The tilting head of a waterjet cutter is held by its 14 mm vertical tube between two halves, and this is the front one, taken off whenever the head comes out. The rear half is in place: 98 mm wide, from 64 mm left to 34 mm right of the tube, and from 50 mm below to 40 mm above the tilt axis. It has M6 threads 18 mm deep at 15 mm on either side of the tube, level with the axis and 24 mm above it. From the front, spanners must reach the gland nut's 30 mm hexagon on the tube, 27 to 37 mm below the axis, and the 32 mm flats of the head body under it, 39 to 55 mm below the axis. Hoses sway past, and wet garnet flies about. Plan for 60 a year.

Taking off four screws should free the head, so nothing else is fastened to the cap. It is milled from 6061-T6 to the rear half's outline, 49.5 mm deep, and its bore stops 0.5 mm short of the tube's axis. The 1 mm gap between the halves means the screws squeeze the tube and not each other's faces.

The screw heads sit in counterbores that leave 14 mm of metal under them. M6 x 30 screws then enter the rear half by 15 mm, and no head stands out to catch a hose. Between screw hole and tube there are 4.7 mm of wall.

The lower 28 mm are cut away from 40 mm left of the tube to the right edge, through the full depth. That opens the spanner's way from the front and leaves 62 mm of height gripping the tube. All front edges are rounded to 8 mm, because hoses rub there.

The part in OpenSCAD (millimetres):

```openscad
// Clamp cap. The tube's axis stands at x = 0, y = -310, and the tilt axis lies at z = 1065; the front looks to -y.

$fn = 96;
eps = 0.1;

CLEAR = 6.6;        // M6
COUNTERBORE = 11;   // M6
JET_Y = -310;
WRIST_Z = 1065;
CLAMP_X0 = -64;
CLAMP_X1 = 34;
CLAMP_Y0 = -360;
CLAMP_Z0 = 1015;
CLAMP_Z1 = 1105;
CLAMP_EDGE = 8;
CLAMP_GAP = 1;
CLAMP_GRIP = 14;
// a bay, open to the front, for the spanners on gland nut and head body
SPANNER_X = -40;
SPANNER_Z = 1043;
SPANNER_R = 8;
CLAMP_SCREWS = [for (x = [-15, 15], z = [WRIST_Z, 1089]) [x, z]];
STEM_D = 14;

length = JET_Y - CLAMP_GAP / 2 - CLAMP_Y0;

// [inset, height] along the rounded front edge, from the side wall to the front face
EDGE = [for (a = [0 : 7.5 : 90])
    [CLAMP_EDGE * (1 - cos(a)), length - CLAMP_EDGE + CLAMP_EDGE * sin(a)]];

// Stands (x, z) profiles up from the split face towards the front.
module from_split() {
    translate([0, CLAMP_Y0 + length, 0]) rotate([90, 0, 0]) children();
}

// A corner of the housing, with its front edge rounded.
module corner(x, z, r) {
    translate([x, z, 0])
        rotate_extrude()
            polygon([[0, 0], [r, 0], for (e = EDGE) [r - e[0], e[1]], [0, length]]);
}

// One half of the split housing that grips the inlet tube.
module clamp_half() {
    from_split() hull() {
        corner(CLAMP_X0 + 25, CLAMP_Z0 + 25, 25);
        corner(CLAMP_X1 - 10, CLAMP_Z0 + 10, 10);
        corner(CLAMP_X1 - 10, CLAMP_Z1 - 10, 10);
        corner(CLAMP_X0 + 40, CLAMP_Z1 - 40, 40);
    }
}

// One layer of the bay: widens from a to b, then runs straight out of the front.
module bay_layer(a, b) {
    x = SPANNER_X + SPANNER_R;
    z = SPANNER_Z - SPANNER_R;
    far_x = CLAMP_X1 + 10;
    far_z = CLAMP_Z0 - 10;

    module post(fn) {
        rotate_extrude($fn = fn)
            polygon([
                [0, a[1]],
                [SPANNER_R + a[0], a[1]],
                [SPANNER_R + b[0], b[1]],
                [SPANNER_R + b[0], length + eps],
                [0, length + eps]
            ]);
    }

    hull() {
        translate([x, z, 0]) post($fn);
        // outside the housing, only the flanks of these posts matter
        for (p = [[far_x, z], [far_x, far_z], [x, far_z]])
            translate([p[0], p[1], 0]) post(4);
    }
}

// The bay flares at the front, which rounds the edge along its walls.
module spanner_bay() {
    steps = concat([[0, -eps]], EDGE);
    from_split()
        for (i = [0 : len(steps) - 2])
            bay_layer(steps[i], steps[i + 1]);
}

module counterbore(depth, sink) {
    rotate([-90, 0, 0]) translate([0, 0, -eps]) {
        cylinder(d = CLEAR, h = depth + 2 * eps);
        cylinder(d = COUNTERBORE, h = sink + eps);
    }
}

difference() {
    clamp_half();
    translate([0, JET_Y, CLAMP_Z0 - eps])
        cylinder(d = STEM_D, h = CLAMP_Z1 - CLAMP_Z0 + 2 * eps);
    spanner_bay();
    for (s = CLAMP_SCREWS)
        translate([s[0], CLAMP_Y0, s[1]])
            counterbore(length, length - CLAMP_GRIP);
}
```
